Design the cross beam of a portable cutting gantry; 300 are needed a year. x counts from the left end as seen from the front, y from the front face, z from the underside.

- Trucks carry it at two points 2,930 mm apart. It lies there on 1 mm pads, and brackets 120 mm long hold its back with M8 threads at z 19 and 59.
- A carriage of 172 N runs along it on grooved rollers, 35 mm in diameter and 15.9 wide. They run on two hardened 10 mm rods at y 7.5, z 5 and 94, with roller centres 20.65 mm outside the rods.
- A 15 x 15 mm rack, 2,629 mm long, lies on top from x 154, at y 16.5, z 79, with M4 screws every 146 mm along y 22.3, the first at x 227.
- End stops and limit switches hang from the underside at y 33: the stops on M5 screws at x 210, 224, 2,560 and 2,574, the switches on M3 screws at x 262, 278, 2,506 and 2,522. A stop takes 570 N.
- A cable tray hangs on the back, on M6 screws at z 59. With its chain it weighs about 14 kg.
- A 6 mm motor cable must cross from end to end, protected.
- Sag under the carriage: at most 2 mm. Two people carry the beam.

Rod seats, rack seat and fixing slots all run the full length, so one 6063-T6 extrusion forms them without long machining. At 300 lengths a year the die pays. The rod grooves are extruded open; after sawing and drilling, the rods are laid in and the lips rolled shut over them.

The rods sit in the upper and lower edges, 89 mm apart, where the material also does most against bending. The hollow section has a second moment of about 1.1 million mm⁴, so 172 N at mid-span gives about 1.2 mm of sag. Beam, rods, rack, tray and chain weigh about 33 kg; spread over the span, they add about 1.4 mm. A straight beam would thus sag about 2.6 mm, 0.6 too much, not counting the rods' help, since they may slip in their grooves. Before it is drilled, it is therefore pressed to an upward bow of 1.4 mm at mid-span, measured with the beam lying on its back. The spread load then brings it about level, and 2.6 - 1.4 = 1.2 mm of sag remains under the carriage. The cable runs in the hollow.

The length is 2,930 + 120 = 3,050 mm, flush with both brackets. Two rear slots with 8.2 mm mouths take nuts for brackets and tray at any position. Below the lower slot the wall is 11 mm thick, which gives the stop screws a full thread. The rack's ledge is 7 mm thick for its M4 threads.

The model, in build123d:

```python
"""Beam, in its place on the gantry: left end at x = 208, front face at y = 110, underside at z = 11.

It is drawn with the lips rolled shut over the rods. The die leaves each rod groove's mouth 10.4 wide,
with a bead 1 wide and 0.5 high on each lip, to be rolled down.
It is drawn straight; before drilling, it is pressed to an upward bow of 1.4 at mid-span.
"""

from collections import namedtuple
from math import pi, radians, tan
from build123d import *

UP = (0, 0, 1)
DOWN = (0, 0, -1)
CUT = Mode.SUBTRACT
Holes = namedtuple("Holes", "mouths way d depth kind blind sink", defaults=("drill", False, 0))
PITCH = {3: 0.5, 4: 0.7, 5: 0.8, 6: 1, 8: 1.25, 10: 1.5}
RAIL_WALL = 3
ROD_D = 10
LEDGE_T = 7
MODULE = 1.5
TOOTH = pi * MODULE
RAIL_TEETH = 744
BEAM_TEETH = 558
TEETH_A_SCREW = 31
RACK_SCREW_X = 5.8
RACK_SCREW_YS = {teeth: [(i + TEETH_A_SCREW / 2) * TOOTH for i in range(0, teeth, TEETH_A_SCREW)] for teeth in (RAIL_TEETH, BEAM_TEETH)}
PLATE_T = 10
BEAM_X, BEAM_L, BEAM_Y, BEAM_W = 208, 3050, 110, 40
BEAM_BACK = BEAM_Y + BEAM_W
GLIDE_T = 1
BEAM_SOLE = PLATE_T + GLIDE_T
BEAM_ROD_Y, BEAM_ROD_ZS, ROD_LIP = 117.5, (16, 105), 2
BEAM_RACK_Y, BEAM_RACK_Z, BEAM_RACK_X = 126.5, 90, 362
SLOT_MOUTH = 8.2
SLOT_LIP = 3.5
SLOT_W = 16
SLOT_DEPTH = 11
FRONT_SLOT_Z, REAR_SLOT_ZS = 44, (30, 70)
X_FIRST = 490
X_TRAVEL = 2220
X_ENDS = [(X_FIRST, -1), (X_FIRST + X_TRAVEL, 1)]
X_SWITCH_BEYOND = 12  # the switches trip 7 to 8.5 before the buffers
X_SWITCH_XS = [x + side * X_SWITCH_BEYOND for x, side in X_ENDS]
BUFFER_L = 20
BEAM_STOP_Y = 143
BEAM_STOP_SCREW_XS = (23, 37)
STRIKER_W = 30
BEAM_STOP_GAP = STRIKER_W / 2 + BUFFER_L
SWITCH_SCREWS = (-8, 8)
BEAM_SOLE_T = REAR_SLOT_ZS[0] - SLOT_W / 2 - BEAM_SOLE
BEAM_HOLES = [
    Holes([(BEAM_RACK_X + x, BEAM_RACK_Y + RACK_SCREW_X, BEAM_RACK_Z) for x in RACK_SCREW_YS[BEAM_TEETH]], DOWN, 4, LEDGE_T, "tap"),
    Holes([(x + s * (BEAM_STOP_GAP + u), BEAM_STOP_Y, BEAM_SOLE) for x, s in X_ENDS for u in BEAM_STOP_SCREW_XS], UP, 5, BEAM_SOLE_T, "tap"),
    Holes([(x + u, BEAM_STOP_Y, BEAM_SOLE) for x in X_SWITCH_XS for u in SWITCH_SCREWS], UP, 3, BEAM_SOLE_T, "tap")]


def facing(at, way):
    """The place at a point, with its z along a way."""
    return Plane(at, z_dir=way).location


def pegs(points, way, d, length, mode=Mode.ADD):
    """Cylinders that start at the points and run along a way."""
    with Locations(*[facing(p, way) for p in points]):
        Cylinder(d / 2, length, align=(Align.CENTER, Align.CENTER, Align.MIN), mode=mode)


def cones(points, way, d0, d1, length, mode=Mode.ADD):
    with Locations(*[facing(p, way) for p in points]):
        Cone(d0 / 2, d1 / 2, length, align=(Align.CENTER, Align.CENTER, Align.MIN), mode=mode)


def slab(plane, outline, start, end, mode=Mode.ADD):
    """A flat outline laid on a plane, and extruded between two distances from it."""
    extrude(plane.offset(start) * outline, end - start, dir=plane.z_dir, mode=mode)


def drill_point(d):
    return d / 2 / tan(radians(59))


def drill(table):
    """Cuts a table of holes. A blind thread is drilled three pitches deeper, a blind reamed hole 0.5."""
    for row in table:
        pegs(row.mouths, row.way, row.d, row.depth, CUT)
        if row.blind:
            core, depth = (row.d - PITCH[row.d], row.depth + 3 * PITCH[row.d]) if row.kind == "tap" else (round(row.d) - 0.2, row.depth + 0.5)
            pegs(row.mouths, row.way, core, depth, CUT)
            cones([Vector(p) + Vector(row.way) * depth for p in row.mouths], row.way, core, 0, drill_point(core), CUT)
        if row.sink:
            cones(row.mouths, row.way, row.sink, row.d, (row.sink - row.d) / 2, CUT)


def beam_section():
    low, high = BEAM_ROD_ZS[0] - ROD_LIP, BEAM_ROD_ZS[1] + ROD_LIP
    slots = [(BEAM_Y, 1, FRONT_SLOT_Z), *[(BEAM_BACK, -1, z) for z in REAR_SLOT_ZS]]
    wall, roof = RAIL_WALL, BEAM_RACK_Z - LEDGE_T
    with BuildSketch() as hollow:
        Polygon((BEAM_Y + wall, 25), (BEAM_RACK_Y, 25), (BEAM_RACK_Y, 18), (BEAM_RACK_Y + 4, 15), (BEAM_BACK - SLOT_DEPTH - wall, 15),
                (BEAM_BACK - SLOT_DEPTH - wall, 25), (BEAM_BACK - wall, 25), (BEAM_BACK - wall, REAR_SLOT_ZS[1]),
                (BEAM_BACK - SLOT_DEPTH - wall, REAR_SLOT_ZS[1]), (BEAM_BACK - SLOT_DEPTH - wall, roof), (BEAM_RACK_Y - 4, roof),
                (BEAM_RACK_Y - 4, 96), (BEAM_Y + wall, 96), align=None)
        with Locations(*[(y, z) for y, _, z in slots]):
            Rectangle(2 * (SLOT_DEPTH + wall), SLOT_W + 2 * wall, mode=CUT)
        fillet(hollow.vertices(), 1)
    with BuildSketch() as section:
        Polygon((BEAM_Y, low), (BEAM_RACK_Y, low), (BEAM_RACK_Y + 2, BEAM_SOLE), (BEAM_BACK, BEAM_SOLE), (BEAM_BACK, BEAM_RACK_Z),
                (BEAM_RACK_Y - 0.5, BEAM_RACK_Z), (BEAM_RACK_Y - 0.5, high), (BEAM_Y, high), align=None)
        for y, inward, z in slots:
            with Locations((y, z)):
                Rectangle(2 * SLOT_DEPTH, SLOT_MOUTH, mode=CUT)
            with Locations((y + inward * (SLOT_LIP + SLOT_DEPTH) / 2, z)):
                Rectangle(SLOT_DEPTH - SLOT_LIP, SLOT_W, mode=CUT)
        fillet(section.vertices(), 0.5)
        add(hollow.sketch, mode=CUT)
        with Locations(*[(BEAM_ROD_Y, z) for z in BEAM_ROD_ZS]):
            Circle(ROD_D / 2, mode=CUT)
        with Locations((BEAM_Y, low + 9), (BEAM_Y, high - 9)):
            Circle(0.8, mode=CUT)  # where the lip is rolled onto the rod
    return section.sketch


section = beam_section()

with BuildPart() as beam:
    slab(Plane.YZ, section, BEAM_X, BEAM_X + BEAM_L)
    drill(BEAM_HOLES)

result = beam.part
```
